The back half of a toy robot's head closes the head round the neck. Heights are from the chin plane, depths from the seam with the front half, which crosses the neck's axis.

- Front half: 33.6 mm wide at height 17, crown at 35.4, round ears out to 17.7 mm each side. It has two 1.6 mm pins, 2 mm long, at height 27.4, 10.6 mm each side, and two screw bosses at height 10.4, 7 mm each side.
- A 0.8 mm circuit board lies on those bosses, its back 7 mm ahead of the seam. Screws: 1.7 × 6 mm, head 3.2 mm, from behind.
- Neck: 9 mm post with an O-ring of 1 mm cord; above it a 14.6 mm flange from height 1.35 to 2.85, with a gap at the back for a 2.6 mm stop, 30° each way.
- An infrared receiver looks up through the crown and needs a 3 mm square opening, centred on the seam.
- Depth at most 20 mm. Twist 0.34 N m; falls from 850 mm. 200,000 a year.

The neck's flange has to be caught while the head closes, so this half carries half of the neck hole. At 10.6 mm across, the hole squeezes the O-ring's 1 mm cord into 0.8 mm, and its 1.2 mm floor passes under the flange.

A rib 2.6 mm wide stands on the floor in the flange's gap. At 0.34 N m it takes 340 / 6.5 mm = 52 N on about 1.5 × 1.6 mm, or 22 MPa, which ABS bears.

Two tubes, 5.2 mm across, reach 7 mm past the seam and press the board onto the front's bosses. One pair of screws thus closes the head and holds the board. The heads sink in deep wells, so short 6 mm screws are enough.

The piece is injection moulded in ABS, about 1.2 mm thick at its widest. Tubes, wells and rib all run square to the seam, so the mould opens straight. The pins' sockets and half of the crown opening also lie on the seam side.

CAD program (FreeCAD, mm):

```python
"""Helmet rear. Here z runs from the ground under the robot, and the chin plane lies at z = 49.6. The seam is y = 0, and the back of the head is toward +y."""

import math
import FreeCAD as App
import Part
from FreeCAD import Vector

WALL, DRAFT = 1.2, 1
SLOPE = math.tan(math.radians(DRAFT))
CLEAR_D = 1.9
BOSS_D = 3.6
WELL_D, TUBE_D, SEAT_T = 3.4, 5.2, 1.2
CROWN_Z, DOME_Z, DOME_HALF = 85, 66.6, 16.8
DOME_REAR, DOME_FULL = (17.1, 2.3), 2.08
NAPE = [(51.6, 10, 10.8, 2.2), (52.6, 11.8, 13.8, 2.5), (54.2, 13.2, 15.2, 2.65), (57, 14.5, 15.9, 2.55), (61.5, 16, 16.7, 2.35)]  # back of the neck
COLLAR, CHIN_Z = [(49, 11.8, 12.8, 2.1), (55, 11.4, 12.4, 2.1)], 49.6
EAR_Z, EAR_X, EAR_R, EAR_FOOT_R = 66.2, 17.7, 4.8, 6.3
JAW_Z, JAW_X = 53.1, 14.5
SKYLIGHT = 3
HEAD_ROOM_REAR = [(50.2, 10.1, 11, 2.1), (52.5, 10.3, 12, 2.4), (54.5, 11.9, 14, 2.7), (57, 13.2, 14.7, 2.6), (60, 14.3, 15.3, 2.45), (63, 15.1, 15.7, 2.35), (67, 15.6, 15.9, 2.3),
                  (71, 15.2, 15.5, 2.3), (75, 13.9, 14.2, 2.3), (78.5, 11.6, 11.9, 2.3), (81, 9, 9.2, 2.3), (82.7, 6, 6.2, 2.3), (83.7, 2.2, 2.3, 2.3)]
HEAD_SCREWS = [(-7, 60), (7, 60)]
HEAD_PINS = [(-10.6, 77), (10.6, 77)]
PIN_D = 1.6
HEAD_SOCKET_Y = 7
CORD, SQUEEZE, GROOVE_W, STOP_T, STOP_GAP = 1, 0.2, 1.35, 2.6, 0.2
NECK_D = 9
NECK_FLOOR = 1.2
NECK_FLANGE_T = 1.5
NECK_SEAT_D, NECK_TOP = NECK_D + 2 * (CORD - SQUEEZE), CHIN_Z + GROOVE_W + NECK_FLANGE_T
HEAD_BOARD_Y = -7


def half_outline(one, other, rise, full, lean):
    """An arch from one point to the other, closed by its chord. full: its fullness at each end; lean: its draft there."""
    one, other, rise = Vector(*one), Vector(*other), Vector(*rise)
    middle, half = (one + other) * 0.5, (other - one) * 0.5
    a, b = ((8 * 2 ** (-1 / n) - 4) / 3 for n in full)
    top = max(1 - lean * rise.Length / half.Length, 0.6)
    poles = [(-1, 0), (-1 + (1 - top) * a, a), (-a * top, 1), (b * top, 1), (1 - (1 - top) * b, b), (1, 0)]
    arch = Part.BSplineCurve()
    arch.buildFromPolesMultsKnots([middle + half * u + rise * v for u, v in poles], [4, 2, 4], [0, 0.5, 1], False, 3)
    return Part.Wire([arch.toShape(), Part.LineSegment(other, one).toShape()])


def evenly(rows, count=16):
    """Rows at even steps, on curves that pass through the given ones and never overshoot them."""
    steps = [math.dist(a, b) for a, b in zip(rows, rows[1:])]
    rates = [[(v - u) / h for u, v in zip(a, b)] for a, b, h in zip(rows, rows[1:], steps)]
    slopes = [rates[0], *([2 * p * q / (p + q) if p * q > 0 else 0 for p, q in zip(a, b)] for a, b in zip(rates, rates[1:])), rates[-1]]
    out = []
    for i in range(count):
        s, k = i * sum(steps) / (count - 1), 0
        while k < len(steps) - 1 and s > steps[k]:
            s, k = s - steps[k], k + 1
        t, h = s / steps[k], steps[k]
        out.append([(1 + 2 * t) * (1 - t) ** 2 * a + t * (1 - t) ** 2 * h * p + t * t * (3 - 2 * t) * b + t * t * (t - 1) * h * q for a, b, p, q in zip(rows[k], rows[k + 1], slopes[k], slopes[k + 1])])
    return out


def half_body(rows, past=0.3, count=16):
    """The rear half of an upright body through rows. It reaches a little past the seam."""
    y = -past
    outlines = [half_outline((-a, y, z), (a, y, z), (0, b - y, 0), (n, n), 1.5 * SLOPE) for z, a, b, n in (evenly(rows, count) if len(rows) > 2 else rows)]
    return Part.makeLoft(outlines, True, False, False, 8)


def wedge(half, low, high, start, end, taper=DRAFT):
    """A block along y, 2 * half wide from low to high at start, that narrows by taper toward end."""
    outlines = []
    for y, inset in ((start, 0), (end, abs(end - start) * math.tan(math.radians(taper)))):
        w, bottom, top = half - inset, low + inset, high - inset
        outlines.append(Part.makePolygon([Vector(-w, y, bottom), Vector(w, y, bottom), Vector(w, y, top), Vector(-w, y, top), Vector(-w, y, bottom)]))
    return Part.makeLoft(outlines, True)


def peg(d, start, end, taper=0.5, turn=0):
    """A round peg or core pin, d across at start, that widens by taper toward end. turn moves its seam line around the axis."""
    start = Vector(*start)
    way = Vector(*end) - start
    if taper:
        body = Part.makeCone(d / 2, d / 2 + way.Length * math.tan(math.radians(taper)), way.Length, start, way)
    else:
        body = Part.makeCylinder(d / 2, way.Length, start, way)
    return body.rotated(start, way, turn) if turn else body


def pegs_y(places, d, start, end, taper=0.5):
    return [peg(d, (x, start, z), (x, end, z), taper) for x, z in places]


def screw_wells(places, seat, back):
    """The clearance hole and the head's well of screws that go in from behind."""
    return pegs_y(places, CLEAR_D - 0.05, seat - SEAT_T - 0.1, seat + 0.1, 0.6) + pegs_y(places, WELL_D, seat, back, 0.6)


def dome_rows(depth, full, start):
    """Rows of the helmet's dome, from the latitude start to the crown."""
    rows = []
    for k in range(16):
        t = math.radians(start + (88 - start) * k / 15)
        across = (1 - abs(math.sin(t)) ** DOME_FULL) ** (1 / DOME_FULL)
        rows.append((DOME_Z + (CROWN_Z - DOME_Z) * math.sin(t), DOME_HALF * across, depth * across, full))
    return rows


def ears_and_jaw_pods():
    # half section of the ear, with its rim rounded
    r = 0.7
    tip = Vector(EAR_X, 0, EAR_Z)
    rim = Vector(EAR_X - 0.25, -EAR_R, EAR_Z)
    foot = Vector(EAR_X - 2.3, -EAR_FOOT_R, EAR_Z)
    radius = (0.25 ** 2 + EAR_R ** 2) / (2 * 0.25)
    centre = tip - Vector(radius, 0, 0)
    along = (foot - rim).normalize()
    out = Vector(0, 0, 1).cross(along)
    q = rim - out * r - centre
    t = -q.dot(along) - math.sqrt(q.dot(along) ** 2 - q.dot(q) + (radius - r) ** 2)
    middle = centre + q + along * t
    away = (middle - centre).normalize()
    dome_end, flank_start = centre + away * radius, middle + out * r
    dome = Part.Arc(tip, centre + (away + Vector(1, 0, 0)).normalize() * radius, dome_end)
    rounding = Part.Arc(dome_end, middle + (away + out).normalize() * r, flank_start)
    flank = Part.makePolygon([flank_start, foot, Vector(EAR_X - 3.9, -EAR_FOOT_R - 0.1, EAR_Z), Vector(EAR_X - 3.9, 0, EAR_Z), tip])
    section = Part.Face(Part.Wire([dome.toShape(), rounding.toShape()] + flank.Edges))
    ear = section.revolve(Vector(0, 0, EAR_Z), Vector(1, 0, 0), 360)

    outlines = []
    for back, length, height in ((5, 5.6, 2.2), (0.5, 2.3, 2.8), (0.12, 1.8, 2.35), (0, 0.3, 0.4)):
        c = Vector(JAW_X - back, 0, JAW_Z)
        if length > height:
            ellipse = Part.Ellipse(c + Vector(0, length, 0), c + Vector(0, 0, height), c)
        else:
            ellipse = Part.Ellipse(c + Vector(0, 0, height), c + Vector(0, -length, 0), c)
        outlines.append(Part.Wire([ellipse.toShape()]))
    pod = Part.makeLoft(outlines, True, True)
    return [ear, pod] + [s.mirror(Vector(0, 0, 0), Vector(1, 0, 0)) for s in (ear, pod)]


def helmet_skin():
    skin = half_body(NAPE + dome_rows(*DOME_REAR, 0), count=30)
    skin = skin.fuse(half_body(COLLAR, 0.5))
    skin = skin.fuse(ears_and_jaw_pods())
    return skin.common(wedge(25, CHIN_Z, 90, 0, 25, taper=0.7))


def head_room(grow=0.0):
    rows = [(z + grow * max(z - DOME_Z, 0) / (CROWN_Z - DOME_Z), a + grow, b + grow, n) for z, a, b, n in HEAD_ROOM_REAR]
    room = half_body(rows, 1)
    reach = EAR_X - WALL - 0.1 + grow
    room = room.fuse(peg(2 * (EAR_R - 0.9 + grow), (-reach, 0, EAR_Z), (reach, 0, EAR_Z), 0, turn=90))  # the ears' hollows
    return room.common(wedge(25, CHIN_Z + NECK_FLOOR - grow, 90, -0.5, 25, taper=0.7))


def helmet_notches():
    """The crown opening for the infrared receiver, and the bore that squeezes the neck's ring."""
    return [wedge(SKYLIGHT / 2, CROWN_Z - 3, CROWN_Z + 1, -1, SKYLIGHT / 2), peg(NECK_SEAT_D, (0, 0, CHIN_Z - 1), (0, 0, CHIN_Z + 2), 0, turn=-90)]


HEAD_SEAT_Y = HEAD_BOARD_Y + SEAT_T

floor = CHIN_Z + NECK_FLOOR

# the pins' bosses run on past the seam, and their seam lines lie in the wall
boss_d = BOSS_D - 0.2 - 2 * math.tan(math.radians(0.5))
bosses = [peg(boss_d, (x, -1, z), (x, 18, z), turn=math.copysign(51, x)) for x, z in HEAD_PINS]
room = head_room().cut(bosses)
room = room.cut(wedge(STOP_T / 2, floor - 1, NECK_TOP, NECK_SEAT_D / 2 + 2 * STOP_GAP, 15, taper=-0.5))  # the neck's stop

# the screws' tubes end halfway through the wall
outside = Part.makeBox(30, 15, 10, Vector(-15, 5, 55)).cut(head_room(WALL / 2))
tubes = [tube.cut(outside) for tube in pegs_y(HEAD_SCREWS, TUBE_D, HEAD_BOARD_Y, 18)]

shell = helmet_skin().cut(room)
shell = shell.fuse(tubes)
shell = shell.cut(helmet_notches())
shell = shell.cut(screw_wells(HEAD_SCREWS, HEAD_SEAT_Y, 18))
shell = shell.cut(pegs_y(HEAD_PINS, PIN_D - 0.02, HEAD_SOCKET_Y, -0.1))

result = shell
Part.show(result)
```
